A robot must know that its lifting deck is really down. An inductive sensor looks up at the foot of a deck post, and this part holds the sensor.

- Post axis 15 mm from the inner face of a steel side wall. Its foot is 118 mm above the floor with the deck down.
- Sensor M12 × 1, 38 mm long, range 4 mm, on the post's axis with its face about 2.5 mm below the foot.
- Two sensor nuts, 17 mm across flats and 4 mm thick, clamp it from both sides; the gap is set with them.
- A battery slides past, with its side 30 mm from the wall. Its guides leave it 2 mm of play to each side. It must never touch.
- No load but the sensor's 25 g and the shocks of travel.
- Quantity: 300 a year.

The battery leaves 30 mm, and the sensor's axis takes half of that. The tab ends 27 mm from the wall, 3 mm short of the pack. When the pack leans on its guide only 1 mm is left, so the tab is welded with its edge tight against the wall. It still covers the nuts, whose corners reach 9.8 mm from the axis.

It is a flat piece of 3 mm S235, 24 mm wide, laser cut and welded to the wall along its straight edge. A bent bracket with screws would need holes in the wall and room for their heads, and it would add nothing, since the nuts already set the height. The hole is 12.5 mm, a free fit on the M12 thread.

The two free corners are rounded by 6 mm, on the side where the battery and its fitter's hands pass. The tab is powder coated with the frame.

The model, in build123d:

```python
"""Switch tab. Welded inside the right wall. Its switch looks up at the foot of a deck post, so it sees the deck itself and not the drive that lifts it.
The origin lies on the switch's axis at the tab's underside, 88.6 above the floor; x runs to the wall and z up."""

from build123d import *

SHEET = 3.04
WALL_X = 141
POST_X = 126
CUT = Mode.SUBTRACT


def holes(points, d):
    """Round holes in the open sketch."""
    with Locations(*points):
        Circle(d / 2, mode=CUT)


def outline(points, r=0):
    """A polygon with round corners; a third number in a point is that corner's own radius."""
    corners = [p[:2] for p in points]
    if sum(a[0] * b[1] - a[1] * b[0] for a, b in zip(corners, corners[1:] + corners[:1])) < 0:
        corners.reverse()
    with BuildSketch(mode=Mode.PRIVATE) as sketch:
        Polygon(*corners, align=None)
        for x, y, *own in points:
            if radius := own[0] if own else r:
                fillet(sketch.vertices().sort_by_distance((x, y, 0))[0], radius)
    return sketch.sketch


with BuildPart() as part:
    with BuildSketch():
        add(outline([(-12, -12, 6), (WALL_X - POST_X, -12), (WALL_X - POST_X, 12), (-12, 12, 6)]))
        holes([(0, 0)], 12.5)
    extrude(amount=SHEET)

result = part.part
```
